Three of these hold a heated aluminium ring at 37 °C above a large aluminium plate at room temperature, about 25 °C. The gap from plate to ring is 31 mm. An M4 steel screw comes up through the plate and each spacer into the ring, and clamps the stack. Two dowels locate the ring, so the spacers only carry its weight, under 1 kg, and the clamping force.

The screw axes lie 5.5 mm inside the ring's outer edge; stay within that edge. The ring's heater and cooler element is rated at just 15 W, so little of its heat may pass down to the plate. Spills of water are possible. Quantity: 600 a year.

Length and screw are given; heat decides the rest. A sleeve 10 mm outside and 4.5 inside has 63 mm² of section. In aluminium, each would pass 167 × 63e-6 / 0.031 × 12 K = 4 W, so three would take most of the element's 15 W. Acetal, at about 0.3 W/m K, passes under 0.01 W each. The steel screw then carries more than the sleeve does.

Acetal limits the clamping force, though. At its usual 3 N m, an M4 screw pulls with about 3.75 kN. On the 54 mm² of end face inside the chamfer that is 70 MPa, at which acetal yields or creeps, and the ring tilts. So each screw is tightened to only 0.4 N m, which gives about 500 N and 9 MPa. Even if creep takes half of that, it holds a ring of under 1 kg. Thread locker keeps so lightly tightened a screw from turning.

Acetal also takes up little water, so spills do not change the 31 mm much. The 10 mm diameter gives the ring a firm seat and stays 0.5 mm inside the ring's edge. The 4.5 mm bore clears the M4 screw, since the dowels do the locating.

It is a length of rod, turned and drilled from both ends, with 0.3 mm chamfers on the outer edges. The three lengths must match, or the ring tilts.

The model, in CadQuery:

```python
"""Channel spacer."""

import cadquery as cq

CLEAR = {2.5: 2.9, 3: 3.4, 4: 4.5, 5: 5.5, 6: 6.6}
PLATE_Z = 168
PLATE_T = 8
PLATE_TOP = PLATE_Z + PLATE_T
CHANNEL_Z = 207

outer = 10
bore = CLEAR[4]
length = CHANNEL_Z - PLATE_TOP

result = (
    cq.Workplane("XY")
    .circle(outer / 2)
    .extrude(length)
    .edges("%CIRCLE")
    .chamfer(0.3)
    .faces("<Z")
    .workplane()
    .hole(bore)
)
```
